- Joins a rover's wheel to its axle.
- Datum: the axle's shoulder, against which the hub is clamped. Distances run outward.
- Axle: 20 mm, ending at 41 mm. Its key is 6 mm wide, stands out 2.5 mm and is 36 mm long with round ends. A cap on the axle's end screw presses the hub home.
- Wheel: two sheet discs, 6 mm together, whose inboard face lies at 35 mm. Centre hole 40.2; three 9 mm holes for M8 bolts on a 63.5 mm circle.
- Six M5 nuts, 8 mm across flats, stand on the wheel's inboard face, on the same circle, 40° either side of each bolt. They hold the inflated rim together and must be out of reach while the wheel is on.
- The wheel's flat seat is 87 mm across.
- Torque 55 N m, outdoors. 200 a year.

The six nuts shape this hub. Its 80 mm flange, 12 mm thick, has an 11 mm hole for each. A nut fits, but a socket doesn't, so nobody can split an inflated rim that is still mounted.

I turn it from 6061. Bore, wheel face and a 40 mm pilot are cut in one chucking, so the wheel runs true. The pilot is 7 mm long and passes both discs. The hub's end, at 42 mm, then stands 1 mm beyond the axle, and the cap clamps the hub. Behind the flange the body shrinks to 36 mm.

The keyway is broached right through. The key's straight part is 30 mm long and bears 2.5 mm high, so 55 N m at 10 mm radius gives 5,500 / 75 = 73 MPa, under a third of the alloy's yield. The three M8 threads use the flange's full 12 mm.

The model, in CadQuery:

```python
"""Hub."""

import cadquery as cq

TRACK_HALF = 260
RIM_T = 3
WHEEL_BOLTS, WHEEL_PCD = 3, 63.5  # American kart pattern
RIM_STUD_TURN = 40
RIM_NUT_ROOM = 11
HUB_D, HUB_FLANGE_D, HUB_FLANGE_T, HUB_LENGTH = 40, 80, 12, 42
AXLE_D = 20
KEY_W = 6
KEY_RISE = 2.8
HUB_OUT = 222

HUB_FACE = TRACK_HALF - RIM_T - HUB_OUT

a, b, c, back = AXLE_D / 2, HUB_D / 2, HUB_FLANGE_D / 2, HUB_FACE - HUB_FLANGE_T
profile = [(a + 0.5, 0), (b - 2.5, 0), (b - 2, 0.5), (b - 2, back), (c - 0.5, back), (c, back + 0.5), (c, HUB_FACE - 0.5), (c - 0.5, HUB_FACE),
           (b, HUB_FACE),
           (b, HUB_LENGTH - 0.5), (b - 0.5, HUB_LENGTH), (a + 0.5, HUB_LENGTH), (a, HUB_LENGTH - 0.5), (a, 0.5)]
hub = (
    cq.Workplane("XZ")
    .polyline(profile).close()
    .revolve(360, (0, 0, 0), (0, 1, 0))
    .cut(cq.Workplane("XY").box(a + KEY_RISE, KEY_W, HUB_LENGTH, centered=(False, True, False)))
    .copyWorkplane(cq.Workplane("XY", origin=(0, 0, HUB_FACE)))
    .polarArray(WHEEL_PCD / 2, 0, 360, WHEEL_BOLTS)
    .circle(8 / 2)
    .cutBlind(-HUB_FLANGE_T)
)
for way in (-1, 1):
    hub = (
        hub.copyWorkplane(cq.Workplane("XY", origin=(0, 0, HUB_FACE)))
        .polarArray(WHEEL_PCD / 2, way * RIM_STUD_TURN, 360, WHEEL_BOLTS)
        .circle(RIM_NUT_ROOM / 2)  # too narrow for a socket: a mounted rim can't be split
        .cutBlind(-HUB_FLANGE_T)
    )

result = hub
```
